- A guide rail lies along an aluminium ram, over a T-slot. This part sits in the slot and gives the rail's screws their thread.
- Datum: the rail's lower end and the face it lies on.
- Rail 2,090 mm long, M5 screws every 60 mm, the first at 25 mm: 35 in all. Their tips reach 11 mm below the face.
- Slot: 8.2 mm wide at the mouth, under a 3.5 mm lip; behind it 13.5 mm wide, down to 12 mm below the face. Open at the ram's upper end.
- A guide block, 50 mm long, can pull the rail off the face with about 4.2 kN anywhere along it.
- It rides on the ram, in a dry slot. The rail's screws are set with medium threadlocker.
- 120 a year; each ram has two.

Thirty-five loose slot nuts would each have to be found under a rail hole. One strip slides in from the top and brings all the threads at the right pitch. It also can't turn when a screw is tightened.

Flat steel bar of 12.7 × 6.35 mm fits the slot: 0.8 mm free in width, 2.15 mm in depth, and about 2 mm of hold under each lip. It is sawn to the rail's length, tapped in a jig and oiled. The threads are degreased before the strip goes in, or the threadlocker would grip poorly.

The block is shorter than the screw pitch, so one screw may take the whole 4.2 kN. On 6.35 mm of M5 thread that is 4,200/(π × 5 × 6.35) = 42 MPa over the thread's outer cylinder. The screw comes through the strip by about 1 mm and stops 1 mm short of the slot's floor.

The model, in OpenSCAD:

```openscad
// Rail strip. y runs up from the rail's lower end; z = 0 is the strip's upper face, 3.5 mm below the face the rail lies on.

$fn = 96;
eps = 0.01;

RAIL_PITCH = 60;
RAIL_END = 25;
STRIP_W = 12.7;
STRIP_T = 6.35;
Z_RAIL_L = 2090;
HOLE_D = 5;

// Places at an even pitch, centred on a length, no nearer its ends than end.
function row(length, pitch, end) =
    let (steps = floor((length - 2 * end) / pitch))
    [for (k = [0 : steps]) (length - steps * pitch) / 2 + k * pitch];

module rail_holes(length, d, depth) {
    for (y = row(length, RAIL_PITCH, RAIL_END))
        translate([0, y, -depth - eps])
            cylinder(d = d, h = depth + 2 * eps);
}

difference() {
    translate([-STRIP_W / 2, 0, -STRIP_T])
        cube([STRIP_W, Z_RAIL_L, STRIP_T]);
    rail_holes(Z_RAIL_L, HOLE_D, STRIP_T);
}
```
